We need the cylindrical wall of a cryopump's vacuum vessel, 300 a year. All heights are from the inlet face.

At the inlet end the wall drops into a flange socket of 290.6 mm bore and rests on a ledge at 4 mm. At the other end it meets the underside of the base plate's rim at 265 mm; that plate's locating step will be turned to suit your bore. A side port enters at 124 mm, square to the axis, with a round root of 17.9 mm. A cold shield 275 mm across hangs inside on the same axis, and must stay at least 3 mm from the wall.

The atmosphere presses on the outside with 0.1 MPa. Inside it is 1e-9 mbar, or up to 20 kPa over atmosphere while warming, with purge gas at 60 °C. The rest of the pump weighs about 31 kg, and the whole may weigh 40 kg.

External pressure and weight pull against each other here. I use 2 mm stainless 304 sheet, 290 mm outside and 261 mm long, which weighs 3.8 kg. Elastic buckling starts near 2.6E(t/D)^2.5 / (L/D − 0.45√(t/D)) = 2.3 MPa, against 0.1 MPa. That margin also covers a rolled wall that is not perfectly round. An 8 mm pipe would need no rolling, but it weighs 11 kg more and takes the pump to about 46 kg.

The sheet is laser cut, rolled and butt welded along one seam, so 300 a year need no special tube. The 286 mm bore leaves 5.5 mm to the cold shield.

Both ends are plain and square, because the flange and base plate carry the locating steps. The only opening is an 18 mm hole, 120 mm from the inlet end, which takes the side port's root with 0.1 mm of play. It is drilled after rolling, so that it stays round and points at the axis. Polishing, and electropolishing after welding, keep outgassing low.

The model, in build123d:

```python
"""Shell. z = 0 is its inlet end, 4 mm in from the inlet face, and z runs towards the base plate."""

from math import cos, radians, sin
from build123d import *

def polar(r, *angles):
    return [(r * cos(radians(a)), r * sin(radians(a))) for a in angles]


SHIP_T = 5
BOLT_HEAD = 5.3
SHIP_WASHER = 1.5
FACE_Z = BOLT_HEAD + SHIP_WASHER + SHIP_T
SHELL_D, WALL, VESSEL_H, WELD_STEP = 290, 2, 270, 4
BASE_RIM = 5
SHELL_H = VESSEL_H - WELD_STEP - BASE_RIM
PORT_HOLE = 18
SIDE_Z = FACE_Z + 124
CENTRE = [(0, 0)]


def disc(d, z0, z1, at=CENTRE, mode=Mode.ADD):
    with Locations(*[(x, y, (z0 + z1) / 2) for x, y in at]):
        Cylinder(d / 2, abs(z1 - z0), mode=mode)


def bore(d, z0, z1, at=CENTRE):
    disc(d, z0, z1, at, Mode.SUBTRACT)


def cross_hole(d, z, r0, r1, angles=(0,)):
    with Locations(*[Plane((0, 0, z), z_dir=(x, y, 0)) for x, y in polar(1, *angles)]):
        bore(d, r0, r1)


def tube(d, inside, length):
    with BuildPart() as part:
        disc(d, 0, length)
        bore(inside, 0, length)
    return part.part


with BuildPart() as shell:
    add(tube(SHELL_D, SHELL_D - 2 * WALL, SHELL_H))
    cross_hole(PORT_HOLE, SIDE_Z - FACE_Z - WELD_STEP, 0, SHELL_D)

result = shell.part
```
